- Foot of a wafer heater's stem: seats on the vacuum chamber's floor, seals, locates and earths the heater.
- Datum: floor face, centre of its hole.
- Above: a 6061 stem, 53 outside, bore 49 for 6 deep, end face at +10.3 on a 0.3 weld filler ring.
- Floor: flat, 60 °C, hole 33; its key needs a keyway 4 wide and 2 deep.
- Nut M32 x 1.5: needs thread from 14 to 30 below the floor face.
- O-ring 40 x 3, air inside it and vacuum outside.
- Through the middle: two 8.5 mm tubes at ±6.5 and, square to them, two sensors needing 7 mm each at ±7.5. A cap with a 24.05 x 4 pilot is pressed in at the lower end.
- Air pushes up with 160 N against 98 N of weight.
- Yearly need: 200.

This is a round part with a thread, so it is turned from 6061 bar, which welds to the stem. It stays bare: an anodised seat would insulate the heater from the earthed floor.

The collar is 53 mm across and 10 high, with a 48.9 x 4 mm pilot for the stem. Its groove runs from 37 to 45 mm and is 2.3 deep, so the O-ring is squeezed 23% when the collar meets the floor metal to metal. The ring's outside is 46 mm, so it grips the groove's outer wall and stays in while the face looks down.

The spigot starts with a plain 32 x 10 mm shank, which centres the heater within 0.5 mm in the hole. A 30 mm relief lets the thread run out. The 24 mm bore passes tubes and sensors and leaves 2 mm under the keyway. The keyway is open at the end and stops 2 mm short of the seal face.

The part in CadQuery (millimetres):

```python
"""End fitting. Seal collar and threaded spigot. It stays bare, so that it earths the body on the chamber floor.

Drawn upside down: z = 0 is the collar's end at the stem, z points down in use, and the floor face lies at z = 10.
"""

import cadquery as cq

STEM_D = 53
REGISTER_D = 49
REGISTER_L = 4
REGISTER_PLAY = 0.1
LEAD_IN = 0.5
COLLAR_H, COLLAR_BREAK = 10, 1
THREAD_D = 32
SHANK_L, NECK_L, SPIGOT_L = 10, 14, 31  # the plain shank centres the pedestal in the chamber floor
RELIEF_D = 30  # the thread's run-out
THREAD_BREAK = (THREAD_D - RELIEF_D) / 2
KEYWAY_W, KEYWAY_DEPTH, KEYWAY_L = 4, 2, 29  # for the floor's key, which sets the heater's angle and takes the nut's torque
SPIGOT_BORE = 24
ORING_BORE, ORING_CORD, ORING_GROOVE_W, ORING_GROOVE_DEPTH = 40, 3, 4, 2.3  # 23% squeeze on the chamber floor
ORING_GROOVE_D = ORING_BORE + 2 * ORING_CORD - 1  # 2% under the ring, which stays in when the collar faces down

top = COLLAR_H + SPIGOT_L
pilot_r = (REGISTER_D - REGISTER_PLAY) / 2

fitting = (
    cq.Workplane("XZ")
    .polyline([
        (0, -REGISTER_L), (pilot_r - LEAD_IN, -REGISTER_L), (pilot_r, LEAD_IN - REGISTER_L), (pilot_r, 0), (STEM_D / 2, 0),
        (STEM_D / 2, COLLAR_H - COLLAR_BREAK), (STEM_D / 2 - COLLAR_BREAK, COLLAR_H),
        (THREAD_D / 2, COLLAR_H), (THREAD_D / 2, COLLAR_H + SHANK_L), (RELIEF_D / 2, COLLAR_H + SHANK_L),
        (RELIEF_D / 2, COLLAR_H + NECK_L - THREAD_BREAK), (THREAD_D / 2, COLLAR_H + NECK_L),
        (THREAD_D / 2, top - THREAD_BREAK), (RELIEF_D / 2, top), (0, top),
    ])
    .close()
    .revolve(360, (0, 0, 0), (0, 1, 0))
    .faces(">Z").workplane()
    .hole(SPIGOT_BORE)
)

oring_groove = (
    cq.Workplane("XY", origin=(0, 0, COLLAR_H))
    .circle(ORING_GROOVE_D / 2)
    .circle(ORING_GROOVE_D / 2 - ORING_GROOVE_W)
    .extrude(-ORING_GROOVE_DEPTH)
)

keyway = (
    cq.Workplane(cq.Plane(origin=(0, THREAD_D / 2 - KEYWAY_DEPTH, top), xDir=(0, 0, 1), normal=(0, 1, 0)))
    .slot2D(2 * KEYWAY_L, KEYWAY_W)
    .extrude(THREAD_D)
)

result = fitting.cut(oring_groove).cut(keyway)
```
